- Backs up the rod seal at the front of an air cylinder and passes the closure's load to a retaining ring.
- Datum: the ring's inner face.
- Housing: 27 mm bore. The rod cover's flat face lies 2.5 mm inward of the datum, with an 18 mm seal pocket in it, 11 mm deep.
- Rod seal: 12 x 18 x 4 mm, in that pocket.
- Rod: 11.94 mm, sliding 10 mm outward. When retracted, its full diameter begins 6.8 mm inward of the datum; ahead of that it tapers to an 11 mm neck.
- The seal must stay on the full diameter, with about 2 mm to spare.
- Load at 1.05 MPa proof pressure: about 440 N toward the ring.
- 6,000 a year.

The rod's taper decides the shape. A plain washer would let the seal sit 2.5 mm in, on the neck and taper. I add a spigot 6.5 mm long, so the seal starts 9 mm in, about 2.2 mm beyond the taper.

The flange is 26.9 mm across and 2.5 mm thick, and sits between rod cover and ring. The spigot is 17.9 mm, an easy fit in the 18 mm pocket, and still leaves 4.5 mm of depth for the 4 mm seal.

The bore is 12.4 mm, 0.23 mm clear of the rod all round. The rod runs in its own bearing, and this part must not become a second one.

Brass C360 turns quickly from bar and does not rust. The piece is parted off, faced, tumbled and nickel plated. The nickel is harder than the brass and covers the bore too, so it is the 0.23 mm gap that keeps the rod from being marked, not the soft brass. Edges of 0.3 mm help it into the housing.

The model, in build123d:

```python
"""Seal support."""

from build123d import *

EDGE = 0.3  # broken edges
BORE = 25
STEP = 0.5
CHAMBER = BORE + 2 * STEP
MOUTH = CHAMBER + 2 * STEP
SUPPORT_BORE, SUPPORT_T, SUPPORT_PLAY = 12.4, 2.5, 0.1
SUPPORT_SPIGOT = 6.5  # sets the rod seal back, so that the rod's cone stays 2 short of it
ROD_SEAL_D = 18
DOWN = (Align.CENTER, Align.CENTER, Align.MAX)


def countersink(d, mouth):
    Cone(d / 2, mouth / 2, (mouth - d) / 2, align=DOWN, mode=Mode.SUBTRACT)


def plain_hole(d, depth, lead=0):
    Cylinder(d / 2, depth, align=DOWN, mode=Mode.SUBTRACT)
    if lead:
        countersink(d, d + 2 * lead)


def outline(points, plane=Plane.XZ):
    """A closed sketch through points; in the default plane they are (radius, z) of a turned piece."""
    with BuildSketch(plane, mode=Mode.PRIVATE) as sketch:
        with BuildLine():
            Polyline(*points, close=True)
        make_face()
    return sketch.sketch


r, spigot, end = (MOUTH - SUPPORT_PLAY) / 2, (ROD_SEAL_D - SUPPORT_PLAY) / 2, SUPPORT_T + SUPPORT_SPIGOT
with BuildPart() as support:
    revolve(outline([(0, 0), (r - EDGE, 0), (r, EDGE), (r, SUPPORT_T - EDGE), (r - EDGE, SUPPORT_T), (spigot, SUPPORT_T),
                     (spigot, end - EDGE), (spigot - EDGE, end), (0, end)]), Axis.Z)
    with Locations((0, 0, end)):
        plain_hole(SUPPORT_BORE, end)

result = support.part
```
